- One pole of a robot's charging port. A sprung strip on the dock, 12 high, presses against it.
- Current: 6 A at 29.2 V, several dockings a day.
- Datum: outer face of the plastic wall that carries it. The wall is 3 thick, with an 8.2 hole.
- Round the hole a collar stands 4 outward, with a hexagonal socket 17.2 across flats. The contact face must stand proud of this collar.
- Behind the wall: an M5 washer 1 thick, a 2.7 nut, a ring terminal 1 thick and a second 2.7 nut.
- The joint must not loosen as the plastic creeps, nor turn while the nuts are tightened.
- Quantity: 4,000 a year.

A contact that must not turn in a hexagonal socket is best made from hexagon bar. C360 brass conducts well and cuts freely; nickel keeps the face from tarnishing. The bar is turned behind the head, so the hexagon costs no milling.

The head is 17 mm across flats and 6 mm high, which brings its face 2 mm proud of the collar. It is 5 mm taller than the dock's strip, so a height error of 2.5 mm still leaves full contact.

Behind it, a neck of 8 mm diameter is 3.2 ± 0.05 mm long, slightly more than the wall is thick. The washer lands on the end of the neck, so that the nuts clamp metal to metal and creep in the plastic cannot slacken them. A neck of 3 mm, as thick as the wall, would not ensure this: if the wall is moulded 0.1 mm too thick, the washer lands on plastic, and the nuts slacken as it creeps. With a wall of 3 ± 0.1 mm even the shortest neck reaches 0.05 mm past the thickest wall, and the pad has at most 0.35 mm of end play, which the sprung strip takes up.

The M5 stud is 10 mm long. Washer, terminal and two nuts take 7.4 mm of it.

CAD program (build123d, mm):

```python
"""Charge pad. Its hexagon keys it in the collar's socket. The washer lands on its neck, so that the nuts squeeze only metal."""

from build123d import *

WALL = 3
TIP_CHAMFER = 0.6
CHARGE_HEAD = (17, 6)
CHARGE_NECK = (8, WALL + 0.2)  # turned to within 0.05, it reaches past a wall of up to 3.1
CHARGE_STUD = (5, 10)
ON = (Align.CENTER, Align.CENTER, Align.MIN)
UNDER = (Align.CENTER, Align.CENTER, Align.MAX)


def stud(head, shank):
    """A round head on a threaded shank; each is a diameter and a length."""
    with BuildPart() as body:
        Cylinder(head[0] / 2, head[1], align=ON)
        Cylinder(shank[0] / 2, shank[1], align=UNDER)
        chamfer(body.edges().sort_by(Axis.Z)[0], TIP_CHAMFER)
    return body.part


with BuildPart() as pad:
    with BuildSketch():
        RegularPolygon(CHARGE_HEAD[0] / 2, 6, major_radius=False)
    extrude(amount=CHARGE_HEAD[1])
    with Locations((0, 0, -CHARGE_NECK[1])):
        add(stud(CHARGE_NECK, CHARGE_STUD))

result = pad.part
```
